- One of two long members under a care bed's motor-driven backrest. The datum is its hinge axis, at the beam's mid-height.
- Hinge: a 20 mm sleeve passes through the beam.
- Seven slats, 40 mm wide, lie across the top, the first centred at 67 mm and the last at 775 mm. All must be carried.
- A 40 mm square tube from the drive meets the inner side at 126 mm, centred on the axis.
- With the backrest flat, a frame tube lies below the free end. Its near face is at 764 mm and its top 26.5 mm below the axis. A finger, 25 mm, must fit between, also with a 3 mm plate closing the beam's end.
- Load: 1,350 N spread along the backrest. The drive sits near one beam, which may take nearly all of it.
- Two a bed, 600 a year.

The free end is the awkward spot. A square end under the last slat would lie 6.5 mm above the frame tube, and one cut back far enough for a finger would miss that slat. So the end is bevelled at 60°. The top wall runs out at 775 mm, under the slat's middle, while the bottom stops near 706 mm. With its closing plate the end stays about 35 mm from the frame tube.

Beyond the drive's tube the load bends the beam with 1,350 / 795 x 669² / 2 = 380 Nm. If one beam took it all, a 20 x 40 x 2.5 tube would see about 160 MPa. In S355 that leaves a wide margin.

The beam is sawn, with one mitre cut, and drilled 20.25 mm for the sleeve. It runs 25 mm past the hinge, which leaves metal round the hole.

The model, in OpenSCAD:

```openscad
// Back beam.

$fn = 96;

BEAM = [20, 40, 2];
BACK_BEAM = [20, 40, 2.5];
SLAT = [40, 20, 1.5];
WELD_PLAY = 0.25;
SLEEVE_D = 20;
LUG_REACH = 40;
TAIL = 25;  // tube beyond a pivot
SEAT_END = 100;
HINGE_Y = SEAT_END + LUG_REACH;
BACK_SLATS = [for (k = [0:6]) HINGE_Y + 67 + 118 * k];  // the first stays over 25 from the seat as it rises, the last from the corner posts
BACK_L = BACK_SLATS[len(BACK_SLATS) - 1] + SLAT[0] / 2 - HINGE_Y;
BEAM_BEVEL = 60;  // back and calf beams run out under the middle of their last slats, which leaves a finger over 25 above the end cross tubes
BACK_CUT = BACK_L - SLAT[0] / 2 - BEAM[1] / 2 * tan(BEAM_BEVEL);  // where the bevel crosses the beam's axis

module rounded_rect(wide, high, r) {
    offset(r = r)
        square([wide - 2 * r, high - 2 * r], center = true);
}

// Rectangular tube.
module tube(section, start, end) {
    wide = section[0];
    high = section[1];
    wall = section[2];
    translate([start, 0, 0])
        rotate([90, 0, 90])
            linear_extrude(height = end - start)
                difference() {
                    rounded_rect(wide, high, 2 * wall);
                    rounded_rect(wide - 2 * wall, high - 2 * wall, wall);
                }
}

// The waste beyond the sloping face of a beam's free end, which looks out of the beam, and down.
module bevel(section, cut) {
    wide = section[0];
    high = section[1];
    run = high * tan(BEAM_BEVEL);
    rotate([90, 0, 0])
        linear_extrude(height = 2 * wide, center = true)
            polygon([[cut - run, -high], [cut + run, -high], [cut + run, high]]);
}

section = BACK_BEAM;
length = BACK_L;
cut = BACK_CUT;
hole = SLEEVE_D + WELD_PLAY;

difference() {
    tube(section, -TAIL, length);
    rotate([90, 0, 0])
        cylinder(d = hole, h = 2 * section[0], center = true);
    bevel(section, cut);
}
```
